Design the clear pane that closes a window in the steel side wall of a heated cabinet, so that cultures can be watched.
- Datum: the window's centre. The opening is 325 wide and 332 high, with 10 mm corners.
- The pane lies inside the wall on 1 mm foam tape, which runs round the opening.
- Four M4 studs, 15 long from the wall, stand at ±175.5 across and ±110 up. Steel strips 1.2 thick and lock nuts 5 high go over the pane.
- The chamber runs at up to 60 °C in a 20 °C room. The steel wall grows far less than most clear plastics do.
- Washed with mild detergent.
- Two per cabinet, 1,600 a year, for a shop with a sheet laser.

Acrylic sheet suits a shop with a laser: outline and holes come from one cut, with no tool. I use smoked cast sheet, 6 mm thick. Tape, pane, strip and nut then stack to 1 + 6 + 1.2 + 5 = 13.2 mm on the 15 mm studs.

The pane is 371 × 352 mm. It overlaps the opening by 23 mm at each side, which takes in the studs, and by 10 mm above and below, which is enough for the tape. The corners are rounded to 4 mm.

Expansion sets the holes. Between studs 351 mm apart, a 40 K rise makes acrylic grow about 0.8 mm more than steel, or 0.4 mm at each stud. Holes of 7 mm round 4 mm studs leave 1.5 mm all round, so the pane can move on its soft tape without loading the hole edges. Each hole keeps 6.5 mm of sheet to the pane's side edge.

The part in CadQuery (millimetres):

```python
"""Side pane."""

import cadquery as cq

CORNER_R = 4  # of the pane
WINDOW_H = 332
SIDE_WINDOW_W = 325
PANE_T = 6
SIDE_PANE = (SIDE_WINDOW_W + 46, WINDOW_H + 20)
STUD_OUT = 13
STUD_Z = 110
STUD_HOLE = 7

size = SIDE_PANE
width = SIDE_WINDOW_W

result = (
    cq.Workplane("XY")
    .rect(*size)
    .extrude(PANE_T)
    .edges("|Z")
    .fillet(CORNER_R)
    .faces(">Z")
    .workplane(origin=(0, 0, PANE_T))
    # the four weld studs round a window, in the frame of its pane
    .rarray(width + 2 * STUD_OUT, 2 * STUD_Z, 2, 2)
    .hole(STUD_HOLE)  # room to expand
)
```
